A steel pinion shaft runs in a long bore in an aluminium wrist. Your part holds its thrust bearings at the right distance from the gear mesh.

Zero is the front face of the thrust pair, whose outer rings are 32 mm outside and 26 mm inside. Going forward, the bore is 32 mm to 3 mm depth, 31.5 mm to a shoulder at 42 mm, then 26.5 mm to a needle bearing, 24 mm outside, at 79 mm. That bearing is pressed in, but it must not creep back. The shaft is at most 20 mm thick. The mesh lies at 112 mm on one shaft and 126 mm on the other.

A plate behind clamps the outer rings forward against your part. Pinion thrust reaches 4 kN. The wrist warms by 30 K, and the mesh must hardly shift. It runs in oil; 400 a year, two to a robot.

Warmth decides the material. Aluminium grows about 11.5 millionths per kelvin more than steel. If the bearings sat on the wrist itself at zero, the pinion would shift over 112 mm. A steel spacer that seats on the shoulder at 42 mm grows with the shaft, so only the last 70 mm count: 70 × 30 × 11.5×10⁻⁶ = 0.024 mm. On the longer shaft it is 0.029 mm.

It is turned from C45 bar, 78.7 mm long. The rear part is 31.2 mm and rests on the shoulder; the pinion's 4 kN alone puts about 22 MPa on the aluminium there, and the plate's clamping force comes on top. A band of 31.9 mm at the rear end centres it in the 32 mm bore. The rear face is opened to 25 mm, so it presses on the outer ring and keeps off the balls.

The front part, 25.5 mm outside, ends 0.3 mm short of the needle bearing and shuts it in without loading it. The 21.5 mm bore clears the shaft.

The part in FreeCAD (millimetres):

```python
"""Needle spacer. Forward is +z, and the brief's zero lies at z = 680."""

import FreeCAD as App
import Part
from FreeCAD import Vector

RUN_PLAY = 0.1  # of the rear band in the 32 mm bore
NIP = 0.3  # the gap between the spacer's front end and the needle bearing

SHAFT_BEARING_AT, SHAFT_BEARING = 660, (12, 32, 10)  # a matched pair of 7201, face to face, takes the pinion's thrust both ways, up to 4 kN
SHAFT_FRONT_BEARING = 759
SHAFT_SHOULDER = SHAFT_BEARING_AT + 2 * SHAFT_BEARING[2]
SPACER_SEAT = 722

edge = 0.3  # chamfer on the square corners
start = SHAFT_SHOULDER
end = SHAFT_FRONT_BEARING - NIP
band = (SHAFT_BEARING[1] - RUN_PLAY) / 2
body = 31.2 / 2
nose = 25.5 / 2
recess = 25 / 2
bore = 21.5 / 2

# The half section as (radius, z)
NEEDLE_SPACER = [
    # outside
    (band - edge, start),
    (band, start + edge),
    (band, start + 2),
    (body, start + 3),
    (body, SPACER_SEAT - edge),
    (body - edge, SPACER_SEAT),
    (nose, SPACER_SEAT),
    (nose, end - edge),
    (nose - edge, end),
    # inside
    (bore + edge, end),
    (bore, end - edge),
    (bore, start + 1 + edge),
    (bore + edge, start + 1),
    (recess, start + 1),
    (recess, start + edge),
    (recess + edge, start),
]  # shuts the needle bearing in

points = [Vector(r, 0, z) for r, z in NEEDLE_SPACER]
section = Part.Face(Part.makePolygon(points + points[:1]))

result = section.revolve(Vector(0, 0, 0), Vector(0, 0, 1), 360)
Part.show(result)
```
